The drive wheels of a palm-sized toy robot need grip on tables and smooth floors.

- Rim: 11.6 mm diameter, 2.6 mm wide. Round its middle runs a rib, 0.3 mm high and 0.8 mm wide on top, with 45° sides.
- The axle should stand 7 mm above the floor, within 0.2 mm.
- Fixed parts round the tyre lie 7.6 mm from the axle at the nearest. Beside it they lie 0.46 mm from each face of the rim at the nearest.
- Each wheel carries up to 0.25 N, and briefly 15 N when a child presses the robot down and pushes it. The tyre must not creep off sideways when the robot spins on the spot.
- It is fitted by hand, without glue.

Two go on each robot, so 400,000 are needed a year.

Natural rubber grips smooth floors and stretches easily over a rim by hand. The tyre is moulded with its bore at 11.3 mm, so on the 11.6 mm rim it is stretched by 2.7% and holds itself without glue. A groove in the bore fits over the rim's rib and keeps the tyre from creeping sideways.

As moulded it is 14 mm across. Stretched on, it grows to about 14.25 mm, which puts the axle 7.1 mm up and leaves nearly 0.5 mm to the nearest fixed part. The tyre is exactly as wide as the rim, 2.6 mm, so it takes none of the room at the side. Its outer corners are rounded by 0.5 mm, so that it slides round more easily in a spin.

The groove is an undercut, but rubber can be stripped off the core over it. A plain two-part mould is therefore enough.

The part in CadQuery (millimetres):

```python
"""Tyre."""

import cadquery as cq

WHEEL_D = 14
TYRE_T = 1.2
WHEEL_W = 2.6
TYRE_STRETCH = 0.15
RIM_R, RIM_RIB = WHEEL_D / 2 - TYRE_T, (0.3, 0.8)


def rim_line(grow):
    h, w = RIM_RIB
    return [(RIM_R + grow + dr, WHEEL_W / 2 + dz) for dr, dz in ((0, -WHEEL_W / 2), (0, -w / 2 - h), (h, -w / 2), (h, w / 2), (0, w / 2 + h), (0, WHEEL_W / 2))]


# drawn as moulded, with its bore inside the rim; stretched on, it is 0.25 larger across
tyre = (
    cq.Workplane("XZ")
    .polyline(rim_line(-TYRE_STRETCH)[::-1] + [(WHEEL_D / 2, 0), (WHEEL_D / 2, WHEEL_W)])
    .close()
    .revolve(360, (0, 0, 0), (0, 1, 0))
    .edges(cq.selectors.RadiusNthSelector(-1))
    .fillet(0.5)
)

result = tyre
```
